The home position of a plate washer's carriage is found by a slotted light barrier, and this part interrupts its beam. All positions are at home, with x from the centre line, y from the front edge and z from the bench. The part sits on the carriage's top plate at z 55, where a 4 mm diamond pin, which locates only along y, stands up to z 57 at x 124.5, y 186, and an M4 thread lies at x 114.5, y 186. The carriage ends at x 129. The barrier stands on a fixed block whose top is at z 56. Its beam is at x 140, and its slot is 3.1 mm wide about y 177.75, with the slot's floor at z 59.1. The carriage moves 140 mm to the left and can overrun 2 mm to the right. It shakes at up to 10 Hz. There is no other load. The maker needs 1,500 a year.

The beam must be cut at the same place every time, so the flag has to be stiff and placed without adjustment. I cut it from 1.5 mm galvanised sheet and fold the blade up from a small base.

The base has a 4.1 mm hole over the pin and a 4.3 mm hole for the screw. Together they keep the blade in line with the slot, and they are close because they are only 10 mm apart. Holes of 4.2 and 4.5 mm, with a play of 0.1 and 0.25 mm each way, would let the blade's tip, 17.5 mm beyond the pin, swing by 0.1 + 17.5 × 0.35 / 10 = 0.71 mm. Of the 0.8 mm in the slot that would leave 0.09 mm, less than a bend is commonly off, so the blade could rub on the barrier. With a play of 0.05 and 0.15 mm the tip swings by 0.05 + 17.5 × 0.2 / 10 = 0.4 mm, which leaves 0.4 mm for the 0.2 to 0.3 mm that a bend is commonly off. Along x the screw's hole leaves 0.15 mm each way, which no longer changes once the screw is tight. The base is only as wide as those two holes need, from x 108.5 to the carriage's end at x 129.

The blade lies at y 177 to 178.5, which leaves 0.8 mm on each side in the slot. Beyond the carriage it continues as a finger from z 60 to 66, 0.9 mm above the slot's floor. It ends at x 142, 2 mm past the beam, so the beam is surely cut at home, and the overrun finds nothing to hit. Tumbling takes off the burrs that could catch in the slot.

The model, in CadQuery:

```python
"""Carrier flag."""

import cadquery as cq

SHEET = 1.5
PLATE_T = 2
PIN_HOLE, SCREW_HOLE = 4.1, 4.3  # close on the 4 mm pin and the M4 screw, which keep the blade in line with the slot
TONGUE_DOWELS = (65.5, 124.5)
TONGUE_SCREWS = (75.5, 114.5)
X_OVERRUN = 2
MID_Y = 186
CARRIAGE_X = (59, 129)
CARRIAGE_Z = (32, 53)
BLOCK_T = 12
BUMPER_T = 3
SENSOR_BLOCK_Z = 56
SENSOR_X = CARRIAGE_X[1] + X_OVERRUN + BUMPER_T + BLOCK_T / 2
X_FLAG_X = 108.5
X_FLAG_Y = 177
LOOP_FLOOR = CARRIAGE_Z[1] + PLATE_T

# A sheet folded square, its section in y and z; the bend has an inner radius of SHEET
folded = (
    cq.Workplane("YZ", origin=(X_FLAG_X, 0, 0))
    .moveTo(X_FLAG_Y, SENSOR_BLOCK_Z + 10)
    .lineTo(X_FLAG_Y, LOOP_FLOOR + 2 * SHEET)
    .tangentArcPoint((X_FLAG_Y + 2 * SHEET, LOOP_FLOOR), relative=False)
    .lineTo(MID_Y + 6, LOOP_FLOOR)
    .lineTo(MID_Y + 6, LOOP_FLOOR + SHEET)
    .lineTo(X_FLAG_Y + 2 * SHEET, LOOP_FLOOR + SHEET)
    .tangentArcPoint((X_FLAG_Y + SHEET, LOOP_FLOOR + 2 * SHEET), relative=False)
    .lineTo(X_FLAG_Y + SHEET, SENSOR_BLOCK_Z + 10)
    .close()
    .extrude(CARRIAGE_X[1] - X_FLAG_X)
)

blade = cq.Workplane("XY", origin=(CARRIAGE_X[1], X_FLAG_Y, SENSOR_BLOCK_Z + 4)).box(
    SENSOR_X + 2 - CARRIAGE_X[1], SHEET, 6, centered=False
)

# The flag lies on the tongue, which is the carriage's top plate: over one of its pins and under one of its screws
result = (
    folded.union(blade)
    .copyWorkplane(cq.Workplane("XY", origin=(0, 0, LOOP_FLOOR + SHEET)))
    .pushPoints([(TONGUE_DOWELS[1], MID_Y)])
    .hole(PIN_HOLE)
    .pushPoints([(TONGUE_SCREWS[1], MID_Y)])
    .hole(SCREW_HOLE)
)
```
